The blower of a robot vacuum cleaner blows out through a short duct behind a slotted grille. We want something in the duct's mouth that softens the noise and keeps grit from falling back in through the slots.

The mouth is 36 × 30 mm inside, with corners of about 1.5 mm, and widens by 0.9 degrees toward the grille. Its straight part starts at the end of a funnel. Since the robot's wall is round, the shortest side of the mouth runs on for only 6 mm before the wall.

About 7 litres a second pass, already filtered, and the blower has little pressure to spare. The piece must stay put without fixings in the way of the air, and a workshop should be able to pull it out. We need 100,000 a year.

The air passes at 0.007 / (0.036 × 0.030) = 6.5 m/s, which is fast for any filter, so this must be a thin, open-celled foam. I take 5 mm. That also fits within the 6 mm on the short side, so the foam stays inside the duct and off the grille.

It needs no glue, since its own squeeze holds it. Soft foam is die-cut to about ±0.8 mm, so with an outline only 0.6 mm larger than the mouth the smallest pieces would be 0.2 mm smaller than the mouth, and the air would push them out against the grille. I make the outline 37.5 × 31.5 mm, which is 1.5 mm larger than the mouth both ways; the smallest piece is then still 0.7 mm larger than the mouth. The funnel's end stops it from going in too far. Corners of 2 mm go into the mouth without folding.

A flat piece with a plain outline is die-cut from sheet with a cheap steel-rule tool. How much pressure it costs has to be measured with the chosen foam.

The part in build123d (millimetres):

```python
"""Exhaust foam. Open-cell foam, tucked into the duct's mouth behind the grille."""

from build123d import *

DRAFT = 0.7
EXHAUST_W = 36
EXHAUST_H = 30
EXHAUST_FOAM = (EXHAUST_W + 1.5, EXHAUST_H + 1.5, 2, 5)  # so much larger than the mouth that a piece cut 0.8 too small is still squeezed
ORIGIN = [(0, 0)]


def rect(x0, x1, y0, y1, r=0):
    with BuildSketch() as sketch:
        with Locations(((x0 + x1) / 2, (y0 + y1) / 2)):
            RectangleRounded(abs(x1 - x0), abs(y1 - y0), r) if r else Rectangle(abs(x1 - x0), abs(y1 - y0))
    return sketch.sketch


def prism(sketch, z0, z1, draft=DRAFT, on=Plane.XY):
    """The sketch at z0, drawn out to z1 and narrowing by the draft on its way."""
    face = sketch.faces()[0]
    face, way = face if face.normal_at().Z > 0 else -face, Vector(0, 0, abs(z1 - z0))
    solid = Solid.extrude_taper(face, way, draft) if draft else Solid.extrude(face, way)
    return (solid if z1 > z0 else solid.mirror(Plane.XY)).moved(on.location * Pos(0, 0, z0))


def pad(sketch, z0, z1, draft=DRAFT, mode=Mode.ADD, at=ORIGIN, on=Plane.XY):
    solid = prism(sketch, z0, z1, draft, on)
    with Locations(*at):
        add(solid, mode=mode)


def soft_sheet(length, width, r, thickness):
    with BuildPart() as sheet:
        pad(rect(-length / 2, length / 2, -width / 2, width / 2, r), 0, thickness, 0)
    return sheet.part


result = soft_sheet(*EXHAUST_FOAM)
```
